Closes the top of a round chamber in which disinfectant is turned to mist, and carries what belongs above it. Origin: the chamber's axis; y to the rear.

- Chamber: a PP pipe, 190 mm inside, 198 mm outside at its rim. Round it lie a soft gasket and a PP flange, both 234 mm outside, with eight M5 threads on a 218 mm circle, the first at 22.5 degrees.
- Mist outlet: a PP hood, 84 mm inside and 96 mm outside at its foot, at (0, 44), welded on. A PP baffle hangs below it, welded on at x = ±50.
- Blower, 190 g: outlet 27 mm wide in x by 50 mm in y, at (0, -50), with M4 screws at (-24, -26) and (24, -74).
- Level probe: M24 x 1.5, at (-66, -24).

Pressure inside is about 3 mbar. It must come off for cleaning. 60 a year.

Hood and baffle are PP, and PP welds only to itself, so the lid is PP too. It is a plain disc, 234 mm across like the flange, laser cut.

The pressure is no load: 300 Pa × 0.0284 m² = 8.5 N. The threads set the thickness. At 10 mm the probe's M24 x 1.5 gets more than six turns and the blower's M4 screws fourteen, straight in the plastic. They pass right through, so they are fitted with sealant.

Air enters at the front through a 27 by 50 mm opening and leaves at the rear through an 84 mm hole, so it has to cross the chamber. A bar 27 mm wide stays between the two.

Eight 5.5 mm holes take the lid screws. The underside is flat: it lands on the pipe's rim, which stops it there and fixes how far the gasket is squeezed.

The part in FreeCAD (millimetres):

```python
"""Chamber lid. The chamber's axis, the brief's origin, stands at y = 90 here; the underside is at z = 0."""

import math
import FreeCAD as App
import Part
from FreeCAD import Vector

SIDES = (-1, 1)
CLEAR = {3: 3.4, 4: 4.5, 5: 5.5, 6: 6.6, 8: 9.0}
WALL = 3
NECK_Y = 134
SHELF_Z = 740
SHELF_T = 3
PROBE_THREAD = 24
CHAMBER_Y = 90
CHAMBER_H = 142
FLANGE_D = 234
FLANGE_BOLTS = 218
SLAB = 10
CHAMBER_Z = SHELF_Z + SHELF_T + SLAB
LID_Z = CHAMBER_Z + CHAMBER_H  # the lid lands on the wall, which sets the gasket's squeeze
CHAMBER_PROBE_AT = (-66, 66)
BLOWER_AT = (0, 40)
BLOWER_BOLT = 24
RISER_D = 63
RISER_SOCKET = 64


def sin(degrees):
    return math.sin(math.radians(degrees))


def cos(degrees):
    return math.cos(math.radians(degrees))


def bolt_circle(d, count, first=45, about=(0, 0)):
    return [(about[0] + d / 2 * cos(first + 360 * k / count), about[1] + d / 2 * sin(first + 360 * k / count)) for k in range(count)]


def disc(d, height, at=(0, 0)):
    return Part.makeCylinder(d / 2, height, Vector(at[0], at[1], 0))


def oblong(width, length, height, radius, at=(0, 0)):
    block = Part.makeBox(width, length, height, Vector(at[0] - width / 2, at[1] - length / 2, 0))
    corners = [e for e in block.Edges if e.BoundBox.ZLength > height / 2]
    return block.makeFillet(radius, corners)


CHAMBER_AT = (0, CHAMBER_Y)
LID_SCREWS = bolt_circle(FLANGE_BOLTS, 8, 22.5, CHAMBER_AT)
BLOWER_PLACE = App.Placement(Vector(*BLOWER_AT, LID_Z + SLAB), App.Rotation(Vector(0, 0, 1), -90))  # its inlet looks left
BLOWER_HOLES = [(s * BLOWER_BOLT, s * BLOWER_BOLT) for s in SIDES]
BLOWER_BOLTS = [tuple(BLOWER_PLACE.multVec(Vector(*hole, 0)))[:2] for hole in BLOWER_HOLES]
HOOD_SECTION = [(42, 0), (48, 0), (48, 5), (38, 33), (38, 52), (RISER_SOCKET / 2 + 1, 52), (RISER_SOCKET / 2, 51), (RISER_SOCKET / 2, 35), (RISER_D / 2 - WALL, 35), (RISER_D / 2 - WALL, 32)]

lid = disc(FLANGE_D, SLAB, CHAMBER_AT)
openings = [
    disc(2 * HOOD_SECTION[0][0], SLAB, (0, NECK_Y)),
    oblong(27, 50, SLAB, 4, BLOWER_AT),
    disc(PROBE_THREAD, SLAB, CHAMBER_PROBE_AT),
]
openings += [disc(4, SLAB, at) for at in BLOWER_BOLTS]
openings += [disc(CLEAR[5], SLAB, at) for at in LID_SCREWS]

result = lid.cut(openings)
Part.show(result)
```
